Lab staff change a centrifuge's rotor by hand, and this nut holds it down. Heights in mm from the rotor face that it bears on.

- Thread: a bought brass M6 insert, 8.5 diameter and 7 long, flush with the bearing face; the brass stud stands 6 proud.
- It sits in a round well of radius 12.3 at the floor, 8 deep. Fingers must reach it above the well.
- Tubes slide in and out at 45° all round it. At any setting the nut must stay inside a cone whose point is on the axis at height 25 and which widens downward at 45°.
- Tightened by fingers to 0.4 N m.
- Balanced about its axis at 4000 rpm.
- Wiped with water and ethanol. Yearly need: 20,000.

Fingers need something to push on above an 8 mm well, so two wings rise to 18 mm and stand 10 proud of it. They span 20 mm and are 4 thick. At 0.4 N m, fingers about 8 mm from the axis push with 25 N each.

Tall wings would foul the tubes, so their outer corners are cut at 45° by 3.2 mm. Height plus radius there is below 24.5, inside the allowed 25.

The boss is 13 across, which leaves about 2 mm of plastic round the insert, and it closes over the stud's end. Glass-filled nylon is moulded directly over the insert, which stands on a pin of the mould's core; its knurl carries the torque. Both wings are alike, for balance. A gap between them above the boss keeps the sections thin.

The model, in CadQuery:

```python
"""Rotor nut."""

import cadquery as cq

draft = 1
wing_span, wing_gap, wing_t, wing_h, nut_h = 20, 7.4, 4, 18, 9.5  # the wings stand 10 proud of the well, for the fingers
wing_bevel = 3.2  # their corners stay under the tubes' way into the rotor
nut_boss_d, insert_d, insert_length = 13, 8.5, 7


def outline(*points):
    """A polygon; a third number rounds that corner."""
    corners = [p[:2] for p in points]
    sketch = cq.Sketch().polygon(corners + corners[:1])
    for x, y, radius in (p for p in points if len(p) > 2):
        sketch = sketch.reset().vertices(cq.selectors.NearestToPointSelector((x, y, 0))).fillet(radius)
    return sketch.reset()


tip = wing_span / 2 - 0.6
half = [(wing_span / 2, 0), (tip, wing_h - wing_bevel, 3), (tip - wing_bevel, wing_h, 1.5), (wing_gap / 2 + 0.2, wing_h, 1), (wing_gap / 2, nut_h - 0.5)]

wings = (
    cq.Workplane("XZ")
    .placeSketch(outline(*half, *[(-p[0], *p[1:]) for p in reversed(half)]))
    .extrude(wing_t, both=True)
    .intersect(cq.Workplane("XY").slot2D(wing_span - 0.2, wing_t).extrude(wing_h + 1, taper=draft))
)

# Boss round the moulded-in M6 insert, and the pip on its top
boss = (
    cq.Workplane("XZ")
    .placeSketch(outline((0, 0), (nut_boss_d / 2, 0), (nut_boss_d / 2 - 0.2, nut_h, 2), (1.2, nut_h), (1.1, nut_h + 0.5), (0, nut_h + 0.5)))
    .revolve(360, (0, 0, 0), (0, 1, 0))
)

result = wings.union(boss).cut(cq.Workplane("XY").circle(insert_d / 2).extrude(insert_length))
```
